Two scissor blades, each 1.8 mm thick, need a joint that is never adjusted in five years of daily use. Their faces meet at z = 0. The lower blade has a 3 mm hole and must be fixed to this part; the upper one has a 4.2 mm hole and must turn freely on it.

On top of the upper blade lie a nylon washer, 4.3 x 8.5 x 0.5 mm, and a disc spring, 8 x 4.2 x 0.3 mm with 0.25 mm of travel, rim down. This part must hold the spring at half its travel, whatever the force used in assembly. A hard squeeze close to the pivot puts 613 N across the joint. The top is in plain view, hands brush against both ends, and it gets wiped with a damp cloth. Output is 500,000 a year.

The spring's setting must not depend on the assembly force, so a shoulder fixes it. The shoulder seats on the lower blade and is 1.8 + 0.5 + 0.3 + 0.125 = 2.725 mm long, which leaves the spring 0.125 mm of travel either way. At 4.05 mm diameter it gives the upper blade 0.15 mm of play.

Below the shoulder, a 3 mm tenon fills the lower blade's hole, and its tail is spread to 5 mm underneath. That clamps the blade against the shoulder. The joint load gives 613/7.1 = 86 MPa of shear in the tenon.

Stainless 304 resists the damp and is soft enough to spread. The part is cold headed from wire, the cheap way to this stepped shape at half a million a year, and then polished. The head is 8.5 mm across, to cover the washer, and domed to 2 mm high in all, including a 0.5 mm rim, with its outer corners rounded. The tail is a low dome, 1.2 mm high.

CAD program (CadQuery, mm):

```python
"""Rivet. As set: the tenon fills the lower blade's hole, and its tail is spread under it."""

import math

import cadquery as cq

BLADE_T = 1.8
HEAD_D = 8.5
HEAD_H, HEAD_RIM, RIVET_R, NECK_R = 2, 0.5, 0.2, 0.1
PIVOT_D, PIVOT_PLAY = 4.2, 0.15
TENON_D, TAIL_D, TAIL_H = 3, 5, 1.2
WASHER_T = 0.5
DISC_T = 0.3
DISC_CONE = 0.25
SHOULDER_L = BLADE_T + WASHER_T + DISC_T + DISC_CONE / 2  # held to 0.03; the spring has 0.125 of travel left either way


def dome_middle(r, h):
    """Middle of a dome's half profile: its distance from the axis, and its depth from the crown."""
    radius = (r**2 + h**2) / (2 * h)
    angle = math.atan2(h, r)
    return radius * math.sin(angle), radius * (1 - math.cos(angle))


def rivet_top():
    """The rivet above the lower blade: domed head and shoulder."""
    shoulder = (PIVOT_D - PIVOT_PLAY) / 2
    x, depth = dome_middle(HEAD_D / 2, HEAD_H - HEAD_RIM)
    top = (
        cq.Workplane("XZ")
        .moveTo(0, 0)
        .lineTo(shoulder, 0)
        .lineTo(shoulder, SHOULDER_L)
        .lineTo(HEAD_D / 2, SHOULDER_L)
        .lineTo(HEAD_D / 2, SHOULDER_L + HEAD_RIM)
        .threePointArc((x, SHOULDER_L + HEAD_H - depth), (0, SHOULDER_L + HEAD_H))
        .close()
        .revolve(360, (0, 0, 0), (0, 1, 0))
    )

    def rings(body, r):
        return body.edges("%CIRCLE").filter(lambda e: abs(e.radius() - r) < 1e-4)

    top = rings(top, HEAD_D / 2).fillet(RIVET_R)
    return rings(top, shoulder).edges(">Z").fillet(NECK_R)


x, depth = dome_middle(TAIL_D / 2, TAIL_H)
rivet = (
    cq.Workplane("XZ", origin=(0, 0, -BLADE_T))
    .moveTo(0, BLADE_T)
    .lineTo(TENON_D / 2, BLADE_T)
    .lineTo(TENON_D / 2, 0)
    .lineTo(TAIL_D / 2, 0)
    .threePointArc((x, depth - TAIL_H), (0, -TAIL_H))
    .close()
    .revolve(360, (0, 0, 0), (0, 1, 0))
    .union(rivet_top())
)

result = rivet
```
